Buyers look straight at this part: it carries the lettering round the front glass of a camera lens and hides the gap between the light baffle and the filter mount. It goes into an M49 x 0.75 thread, 7.2 mm deep to a flat floor, the datum, with the lowest 1 mm relieved, and at least 3 mm must stay free for filters. The baffle's rim stands 0.45 mm above the datum, from 16.7 to 17.9 mm radius, moves with the mount and must not be pressed; light enters at up to 23 degrees from the axis, and 60,000 rings are needed a year.

The ring needs a fine thread and a clean face for lettering, so it is turned from 6061-T6 tube and anodised black.

It is 3.2 mm thick, which leaves 4.0 mm of thread for filters and engages 2.2 mm above the relief. It sits on the floor only outside 22.5 mm radius. Inside that, its underside is 0.7 mm up, so it clears the baffle's rim by 0.25 mm.

The lip reaches in to 17 mm radius. It covers 0.9 mm of the rim and hides the gap, but stays outside the baffle's opening.

From the lip a cone widens to 20.2 mm radius over 2 mm of height. That is 58 degrees from the axis, far more than the 23 degrees of the incoming light, so the cone cuts off nothing that the lip lets through. About 4 mm of flat face remains for the lettering.

The part in CadQuery (millimetres):

```python
"""Name ring."""

import cadquery as cq

EDGE = 0.2
LEAD_IN = 0.3
FILTER_R = 24.5
NAME_H, NAME_R, CONE_R, CONE_H = 3.2, 20.2, 17, 2.2

lip = NAME_H - CONE_H
ring = (
    cq.Workplane("XZ")
    .polyline([
        (FILTER_R - LEAD_IN, 0),
        (FILTER_R, LEAD_IN),
        (FILTER_R, NAME_H - EDGE),
        (FILTER_R - EDGE, NAME_H),
        (NAME_R + 0.1, NAME_H),
        (NAME_R, NAME_H - EDGE),
        (CONE_R, lip),
        (CONE_R, lip - LEAD_IN),
        (FILTER_R - 2, lip - LEAD_IN),
        (FILTER_R - 2, 0),
    ])
    .close()
    .revolve(360, (0, 0, 0), (0, 1, 0))
)

result = ring
```
